A chair's back post is held to its round seat by a single bolt 442 mm above the floor, and leaning back pushes the post rearward with 225 N at 769 mm; design the piece that stops it turning about that bolt. From the seat's centre on the floor, with x forward and y left, the 32 mm post's axis runs straight from (−155, 123, 505) to (−161, 133, 586), and the seat's rim is a wooden hoop of 185 mm outer radius, 31 mm wide, between 428 and 460 mm up. Nothing may reach more than 225 mm to the side. The shop's bender takes only even rod, at a radius of five diameters or more, and 3,000 are needed a year.

The higher the brace grips the post, the less it has to pull. Its screws on the post, at 542 and 567 mm, are about 112 mm above the bolt, but it pulls on a slant, down to its screws on the rim, and that line passes only about 88 mm from the bolt. So it holds 225 × 327/88 = 836 N, or some 420 N a screw.

It is 19 mm beech rod, steam bent. From its tip at 586 mm it follows the post down, turns forward and then wraps the rim. Two R95 bends, just five diameters, take up 78 of the 80 mm between their corners.

Hollows 3.5 mm deep, routed to the post and the rim, stop the round rod rolling on round neighbours. Two 5 × 40 screws at each end, 23 to 25 mm apart, sit on spot-faces 1.5 mm deep. They pass 14 mm of brace and bite 26, which leaves about 5 mm of wood over their tips. The brace reaches about 201 mm to the side. Its tips are rounded to 8 mm because clothes and hands brush past them.

The model, in CadQuery:

```python
"""Left brace. The origin is the centre of its upper tip, at (-159, 155, 586) from the seat's centre on the floor; x is forward, y left and z up."""

from math import cos, radians, sin, tan
import cadquery as cq

SEAT_Z = 460
RING_R = 185
RING_H = 32
GLUE = 0.1  # the cone that cuts the hollow for the rim widens by this much toward its top
POST_FOOT, POST_KNEE, POST_TOP = cq.Vector(-188, 135, 0), cq.Vector(42, -25, 395), cq.Vector(5, 31, 863)
POST_D = 32
POST_BEND = 1000
BRACE_D, BRACE_BEND, BRACE_TIP_ROUND = 19, 95, 8
BRACE_BEARING = 85  # where it lies on the post
BRACE_SINK = 3.5  # it is hollowed this deep to lie on post and rim
BRACE_TOP_Z, BRACE_KNEE_Z, BRACE_RIM_Z = 586, 505, 447
BRACE_WRAP, BRACE_LEAD, BRACE_TAIL = (108, 85), 45, 12  # it follows the rim between these angles
BRACE_SCREW_Z, BRACE_SCREW_ANGLES = (567, 542), (97, 90)
BRACE_SCREW_HEAD_D, BRACE_SCREW_CLEAR_D = 10, 5.2
SPOT_PLAY = 0.5
SPOT_DEPTH = 1.5
Y, Z = cq.Vector(0, 1, 0), cq.Vector(0, 0, 1)


def radial(angle):
    return cq.Vector(cos(radians(angle)), sin(radians(angle)), 0)


def square_to(v, axis):
    return (v - axis * v.dot(axis)).normalized()


def at_height(point, way, z):
    return point + way * ((z - point.z) / way.z)


def bent(points, *radii):
    """The centre line of a bent rod: straights and arcs in order, with each corner rounded."""
    edges, start = [], points[0]
    for before, corner, after, radius in zip(points, points[1:], points[2:], radii):
        way_in, way_out = (corner - before).normalized(), (after - corner).normalized()
        reach = radius * tan(way_in.getAngle(way_out) / 2)
        edges.append(cq.Edge.makeLine(start, corner - way_in * reach))
        start = corner + way_out * reach
        edges.append(cq.Edge.makeTangentArc(corner - way_in * reach, way_in, start))
    return edges + [cq.Edge.makeLine(start, points[-1])]


def rod(path, d):
    across = cq.Plane(origin=path[0].positionAt(0), normal=path[0].tangentAt(0))
    return cq.Workplane(across).circle(d / 2).sweep(cq.Wire.assembleEdges(path), transition="transformed")


def flat_bottomed(mouth, d, depth):
    """A bore along Y, from its mouth into the wood and clear of it outside."""
    return cq.Workplane("ZX", origin=mouth - Y * depth).circle(d / 2).extrude(depth + d / 2)


RING_Z = SEAT_Z - RING_H
POST_PATH = bent([cq.Vector(0, 0, 0), POST_KNEE, POST_TOP], POST_BEND)
POST_RISE, POST_RAKE = POST_KNEE.normalized(), (POST_TOP - POST_KNEE).normalized()


def post_axis(z):
    """The middle of the left post at a height on one of its straights."""
    return at_height(POST_FOOT + POST_KNEE, POST_RAKE if z > POST_KNEE.z else POST_RISE, z)


BRACE_OUT, BRACE_RIM_R = square_to(radial(BRACE_BEARING), POST_RAKE), RING_R + BRACE_D / 2 - BRACE_SINK


def brace_on_post(z):
    return at_height(post_axis(z) + BRACE_OUT * ((POST_D + BRACE_D) / 2 - BRACE_SINK), POST_RAKE, z)


def brace_on_rim(angle, forward=0):
    return radial(angle) * BRACE_RIM_R + radial(angle - 90) * forward + Z * BRACE_RIM_Z


BRACE_TOP = brace_on_post(BRACE_TOP_Z)
BRACE_CORNERS = [
    BRACE_TOP,
    brace_on_post(BRACE_KNEE_Z),
    brace_on_rim(BRACE_WRAP[0], -BRACE_LEAD),
    brace_on_rim(BRACE_WRAP[0], BRACE_RIM_R * tan(radians(BRACE_WRAP[0] - BRACE_WRAP[1]) / 2)),
    brace_on_rim(BRACE_WRAP[1], BRACE_TAIL),
]
BRACE_PATH = bent([corner - BRACE_TOP for corner in BRACE_CORNERS], BRACE_BEND, BRACE_BEND, BRACE_RIM_R)
BRACE_SCREWS = [
    centre + Y * (BRACE_D / 2 - SPOT_DEPTH) - BRACE_TOP
    for centre in (*map(brace_on_post, BRACE_SCREW_Z), *map(brace_on_rim, BRACE_SCREW_ANGLES))
]

post = rod(POST_PATH[1:], POST_D).translate(POST_FOOT - BRACE_TOP)
ring = cq.Workplane(obj=cq.Solid.makeCone(RING_R, RING_R + GLUE, 2 * RING_H)).translate(Z * RING_Z - BRACE_TOP)

brace = rod(BRACE_PATH, BRACE_D).faces("%PLANE").edges().fillet(BRACE_TIP_ROUND).cut(post).cut(ring)

# The flat seat under each screw's head, and the hole for its shank
for head in BRACE_SCREWS:
    brace = brace.cut(flat_bottomed(head, BRACE_SCREW_HEAD_D + SPOT_PLAY, 0))
    brace = brace.cut(flat_bottomed(head, BRACE_SCREW_CLEAR_D, BRACE_D - SPOT_DEPTH))

result = brace
```
